A motor needs one shaft that drives at both ends. Distances count from its front tip.

- Bearings: plain bronze, 3.2 mm bore before fitting, at 11.2 to 15.7 mm and 62.3 to 66.8 mm.
- Core: a stack of steel discs with a 3.3 mm bore, at 23.5 to 44.5 mm. It must not turn at 0.13 N m, and the shaft should help carry its magnetic flux.
- A commutator with a 3.2 mm bore slides on from the rear to 45.8 to 61.6 mm. A collar with a 3.12 mm bore is pressed on from the front to 16.4 mm.
- Outside: 1/8 inch bore pinions and hubs. The housing ends at 10 mm in front; at the rear, at least 15 mm must be free beyond 71 mm. The rear hub is removable, grips the last 10 mm and must not slip at 0.13 N m.
- 5 N sideways at either tip; 6,500 rpm.
- Overall length at most 100 mm. Yearly need: 500,000.

Hardened 420 stainless suits all three demands: it resists wear in bronze, needs no plating, and is magnetic. The blank is cut from 3.3 mm wire, pointed and knurled, then milled, hardened and ground.

Both journals are ground to 3.17 mm, so the commutator slides on and 1/8 inch bores fit. Only the 21 mm under the core keeps a straight knurl, 3.39 mm over the crests. In a 3.3 mm bore these bite by 0.09 mm on diameter. Ramps of 0.8 mm lead the stack on, and the rear one ends before the commutator starts.

At 89 mm long, the shaft leaves 10 mm free in front and 18 mm behind. With 5 N at the rear tip, 22.2 mm from the bearing, bending is 35 MPa.

A flat over the last 10 mm, 2.5 mm across, drives the removable hub. Its root has a 0.5 mm radius, and both tips have 0.4 mm chamfers.

CAD program (build123d, mm):

```python
"""Shaft."""

from build123d import *

SHAFT_D = 3.17  # takes pinions with a 1/8 inch bore
SHAFT_FRONT = 14.5
SHAFT_L = 89
SHAFT_CHAMFER = 0.4
FLAT_L = 10
FLAT_ACROSS = 2.5
FLAT_ROOT_R = 0.5
KNURL_D = 3.39  # crests of the straight knurl of 0.5 pitch under the core, left as rolled
KNURL_RAMP = 0.8  # lead-in at each end of the knurl
SHEET_T = 0.5
SHEETS = 42
CORE_L = SHEETS * SHEET_T
CORE_Z = 9
UP = (Align.CENTER, Align.CENTER, Align.MIN)


def rounded(corners):
    """A face through corners (x, y) or (x, y, radius)."""
    with BuildSketch() as outline:
        with BuildLine():
            Polyline([corner[:2] for corner in corners], close=True)
        make_face()
        for x, y, radius in (corner for corner in corners if len(corner) == 3):
            fillet(outline.vertices().sort_by_distance((x, y, 0))[0], radius)
    face = outline.face()
    return face if face.normal_at().Z > 0 else -face


start, journal, crest = SHAFT_FRONT + CORE_Z, SHAFT_D / 2, KNURL_D / 2
knurl = rounded([(journal, start - KNURL_RAMP), (crest, start), (crest, start + CORE_L), (journal, start + CORE_L + KNURL_RAMP)])
with BuildPart() as shaft:
    Cylinder(journal, SHAFT_L, align=UP)
    chamfer(shaft.edges().filter_by(GeomType.CIRCLE), SHAFT_CHAMFER)
    revolve(Plane.XZ * knurl, Axis.Z)
    with BuildSketch(Plane.YZ):  # flat
        with Locations((FLAT_ACROSS, SHAFT_L)):
            RectangleRounded(SHAFT_D, 2 * FLAT_L, FLAT_ROOT_R)
    extrude(amount=SHAFT_D, both=True, mode=Mode.SUBTRACT)

result = shaft.part
```
